The body of our solar rover is open at front and rear. Design one cover that closes either end and lets children watch the gears inside.

Datum: x from the centreline, z up from the floor, depth inward from the seating plane. The body's end is 47.6 mm wide over its sides and 44 mm between them, from z 29 to 72.

- Body tabs, 2.4 × 5 mm and 1.6 mm proud, at x ±21.2, z 35.5 and 66, hold the cover.
- Snap pegs for 3.2 mm holes, gripping 3.6 mm of material, go at x ±18, z 49.6 and 44.6. Their 4 mm shoulders sink 0.6 mm, and their barbs stand 1 mm out behind. The rover has two, in the rear cover.
- Inside the front, near x 16, z 47, a gear's teeth come within 2.86 mm of the seating plane.
- Below, a gear 4.4 mm wide beside the centreline reaches z 28.6 at the seating plane, and z 30 further in.
- Wires and a neck need the top middle free above z 60.6, 16 mm wide. The body has no roof there.

No tools. 400,000 a year, two per rover.

Seeing the gears calls for a clear plastic, and the push fit on the tabs for a tough one. Clear ABS, tinted orange and moulded in a polished tool, gives both.

The plate is 1.6 mm thick. The pegs need 3.6 mm, so bosses add 2 mm behind their holes. That leaves 0.86 mm to the gear's teeth; a plate 3.6 mm thick all over would only add weight. A peg's barbs stand out 1 mm, which is more than this gap, so in the front cover the two holes on the gear's side must stay empty, and the building instructions must say so.

Four windows push over the tabs. Small ribs in them are 0.05 mm tight across the tab's thickness. The shallow groove beside each window faces outward, so a fingernail can't pull on it. The cover comes off by its top edge, with a fingertip hooked behind it on each side of the cut-out. At 30 N a window, levering about the bottom edge takes 2 × 30 × (37 + 6.5) / 43 = 61 N, or about 30 N a hand.

The bottom edge has a notch in the middle for the gear below. The top is cut out from 19.4 mm wide at the deck to 28 mm at the upper edge, for wires and neck. The outline is symmetrical, so one tool serves both ends. There is also a round opening at z 48.

CAD program (CadQuery, mm):

```python
"""Cover. Front and rear are alike; z = 0 lies on the edges of the sides, the brief's seating plane, and z points outward.
x is the brief's x, and y is the brief's z, up from the floor."""

import cadquery as cq

HOLE = 3.2
MOUTH, MOUTH_DEPTH = 4.3, 0.6  # counterbore that leads a pin into each hole
CRUSH, EASE = 0.05, 0.06  # push fits, 20 to 30 N: tight across short ribs, which are trimmed in the tool, and easy between them
RIB_W = 0.9
ROW = 5
HALF = 23.8  # half the body's width
BODY_BOTTOM = 29
BODY_TOP = 72
DECK_Z = 60.6
MIDDLE_Z = 49.6
TAB_X, TAB_W, TAB_H, TAB_Z = 21.2, 2.4, 5, (35.5, 66)
COVER_T, COVER_HOLE_X, COVER_BOSS = 1.6, 18, 2

half = [(3, BODY_BOTTOM + 2.5), (4.8, BODY_BOTTOM), (HALF, BODY_BOTTOM), (HALF, BODY_TOP), (14, BODY_TOP), (9.7, DECK_Z)]
holes = [(s * COVER_HOLE_X, z) for s in (1, -1) for z in (MIDDLE_Z, MIDDLE_Z - ROW)]
tabs = [(s * TAB_X, z) for s in (1, -1) for z in TAB_Z]

cover = (
    cq.Workplane("XY")
    .polyline(half + [(-x, y) for x, y in half[::-1]])
    .close()
    .extrude(COVER_T)
    .edges("|Z")
    .fillet(0.7)
    .faces(">Z")
    .edges()
    .fillet(0.4)
)

for x, y in holes:
    cover = cover.union(cq.Workplane("XY", origin=(x, y, 0)).circle(2.8).extrude(-COVER_BOSS))
cover = cover.union(cq.Workplane("XY", origin=(0, 48, 0)).circle(4.2).extrude(-COVER_BOSS))

cover = (
    cover.faces(">Z")
    .workplane(origin=(0, 0, COVER_T))
    .pushPoints(holes)
    .cboreHole(HOLE, MOUTH, MOUTH_DEPTH)
)

# central opening, and the ribbed windows for the tabs
opening = cq.Workplane("XY", origin=(0, 48, 0)).circle(2.8).extrude(COVER_BOSS, both=True)
rib_x = (TAB_W - CRUSH + RIB_W) / 2
ribs = (
    cq.Workplane("XY")
    .pushPoints([(x + s * rib_x, y) for x, y in tabs for s in (1, -1)])
    .rect(RIB_W, RIB_W)
    .extrude(COVER_BOSS, both=True)
)
windows = (
    cq.Workplane("XY")
    .pushPoints(tabs)
    .rect(TAB_W + EASE, TAB_H + EASE)
    .extrude(COVER_BOSS, both=True)
    .cut(ribs)
)
cover = cover.cut(opening).cut(windows)

# shallow grooves beside the windows
grooves = (
    cq.Workplane("XY", origin=(0, 0, COVER_T))
    .pushPoints([(s * (TAB_X - TAB_W / 2 - 1.7), z) for s in (1, -1) for z in TAB_Z])
    .rect(1.4, TAB_H + 1)
    .extrude(-0.4)
)
cover = cover.cut(grooves)

# a bead on three sides of each window and its groove
top = cq.Workplane("XY", origin=(HALF - 0.5, 0, COVER_T))
inside = top.pushPoints([(-6.1 / 2, z) for z in TAB_Z]).rect(6.1, TAB_H + 1.2).extrude(0.4, combine=False)
beads = (
    cq.Workplane("XY", origin=(HALF - 0.5, 0, COVER_T))
    .pushPoints([(-7 / 2, z) for z in TAB_Z])
    .rect(7, TAB_H + 3)
    .extrude(0.4)
    .cut(inside)
)
cover = cover.union(beads).union(beads.mirror("YZ"))

result = cover
```
